A cover is wanted for one side of a robot's sliding climbing arm, to keep hands and dust off its frame. Positions are with the arm out, in mm: x from the robot's middle, y from the arm's middle plane, z from the floor.

The arm's side plate fills y 88 to 98 and has a flat top at z 246.6 from x 244 to 284. A cross plate, x 284 to 294, reaches y 98 and has its underside at z 68.6. Either may be drilled. The climbing head's outer face is at y 38. Its bearing cap, 64 in diameter about x 311, z 210, stands out to y 40, and the cap's two screw heads, at x 297, to y 41.7. The climbing motor and its reducer slide with the arm and fill x 159 to 239, z 170 to 250, inboard of the cover.

The arm slides in by 50. It then passes over a wheel of 150 diameter (x 190 to 230, axle at y 0, z 75), inside a body edge at y 112 and under a deck at z 270. The arm's guide rail is fixed to the body; it stands in to y 110 and ends at x 240 (z 127.5 to 142.5). Past its end the screw head of a stop, at x 244.7, z 149, stands in to y 108.25. The rack begins at x 340. Expect knocks, but no working load. 1,200 a year.

PC-ABS stands knocks, and 1,200 a year carries a mould. The shell has 2.5 mm walls and is pulled along y, with 1° of draft on the walls that lie along the pull.

Its face is at y 106.5, so it slides past the body edge with 5.5 mm to spare, past the rail with 3.5 mm and past the stop's screw head with 1.75 mm. The rim ends at y 41, 3 mm short of the head and 1 mm short of its bearing cap; the cap's screw heads lie inside the rim. The inboard edge, at x 240, is 1 mm clear of the motor. The face's upper and lower edges slope back.

The wheel decides the underside. The floor is cut away inboard of x 283, which becomes 233 with the arm in, about 3 mm outside the tyre. The strip that remains is just enough to fix the cover from below.

Two M4 screws go into the side plate's top at x 252 and 279, and one into the cross plate. Their holes lie across the pull, so they are drilled after moulding, which saves slides in the tool.

CAD program (CadQuery, mm):

```python
"""Narrow cover. It lies toward -Y, so the brief's y counts negative here."""

import math
import cadquery as cq

WALL = 2.5
DRAFT = 1
ARM_COVER_X, ARM_COVER_Y = 240, (41, 106.5)
NARROW_COVER = [(225, 66), (311, 66, 10), (313, 152, 200), (305, 249, 8), (225, 249)]
ARM_SCREW_X, NARROW_SCREW_X = 252, 279  # on top of the cover
PLATE = 8
SEAT = 1
BULKHEAD_Y = 124
GUIDE_HEIGHT = 28
HEAD_X = (294, 322)
RAIL_Y = BULKHEAD_Y + SEAT
CHEEK_Y = (RAIL_Y - GUIDE_HEIGHT - PLATE - SEAT, RAIL_Y - GUIDE_HEIGHT + SEAT)  # a seat in each face, so that one cheek fits either side
CHEEK_X = (104, 284)
CLEARANCE = {3: 3.4, 4: 4.5, 5: 5.5, 6: 6.6}


def slope(run):
    return run * math.tan(math.radians(DRAFT))


CHEEK_MID = sum(CHEEK_Y) / 2
YOKE_T = HEAD_X[0] - CHEEK_X[1]
rim, face = ARM_COVER_Y
bottom, top = NARROW_COVER[0][1], NARROW_COVER[-1][1]
ARM_COVER_TOP = top + slope(face - CHEEK_Y[0] - 5)
ARM_COVER_FOOT = bottom - slope(face - CHEEK_Y[0] + 3)


def outline(workplane, corners, grow=0):
    """A convex outline through corners (u, v) or (u, v, radius), the first one sharp, grown all round by `grow`."""
    points = [cq.Vector(*c[:2]) for c in corners]
    for k, corner in enumerate(corners):
        back = (points[k - 1] - points[k]).normalized()
        on = (points[(k + 1) % len(points)] - points[k]).normalized()
        half, middle = back.getAngle(on) / 2, (back + on).normalized()
        tip = points[k] - middle * (grow / math.sin(half))
        if k == 0:
            workplane = workplane.moveTo(tip.x, tip.y)
        elif len(corner) > 2:
            r = corner[2] + grow
            start, end = (tip + way * (r / math.tan(half)) for way in (back, on))
            mid = tip + middle * (r / math.sin(half) - r)
            workplane = workplane.lineTo(start.x, start.y).threePointArc((mid.x, mid.y), (end.x, end.y))
        else:
            workplane = workplane.lineTo(tip.x, tip.y)
    return workplane.close()


def arm_cover_form(wall):
    """The cover as a solid, set back by `wall`."""
    brow = 13
    levels = [(face - wall, -5 - 0.4 * wall), (face - 5 - 0.4 * wall, -wall), (0, slope(face - 5) - wall)]
    sections = [outline(cq.Workplane("XZ", origin=(0, -y, 0)), NARROW_COVER, grow).val() for y, grow in levels]
    creases = [(-10, bottom - 9), (face - 11, bottom - 9), (face, bottom + 13), (face, top - brow - 2), (face - 11, top + 11), (-10, top + 11)]
    creased = outline(cq.Workplane("YZ", origin=(200, 0, 0)), [(-y, z) for y, z in creases], -wall).extrude(160)
    return cq.Workplane(obj=cq.Solid.makeLoft(sections, True)).intersect(creased)


cover = arm_cover_form(0).cut(arm_cover_form(WALL))
cover = cover.intersect(
    cq.Workplane("XY", origin=(0, 0, 40))
    .polyline([(ARM_COVER_X, -face - 1), (ARM_COVER_X + 1, -rim), (380, -rim), (380, -face - 1)])
    .close()
    .extrude(240)
)

# open underneath, to straddle the wheel when the arm is drawn in
straddle = [(200, -30), (CHEEK_X[1] - 0.5, -30), (CHEEK_X[1] - 2, -CHEEK_Y[1], 5), (200, -CHEEK_Y[1])]
cover = cover.cut(outline(cq.Workplane("XY", origin=(0, 0, 40)), straddle).extrude(40))

# clearance holes for the screws on top and in the foot
top_holes = (
    cq.Workplane("XY", origin=(0, 0, ARM_COVER_TOP))
    .pushPoints([(x, -CHEEK_MID) for x in (ARM_SCREW_X, NARROW_SCREW_X)])
    .circle(CLEARANCE[4] / 2)
    .extrude(-4)
)
foot_hole = (
    cq.Workplane("XY", origin=(CHEEK_X[1] + YOKE_T / 2, -(CHEEK_Y[0] - 4), ARM_COVER_FOOT))
    .circle(CLEARANCE[4] / 2)
    .extrude(4)
)

result = cover.cut(top_holes).cut(foot_hole)
```
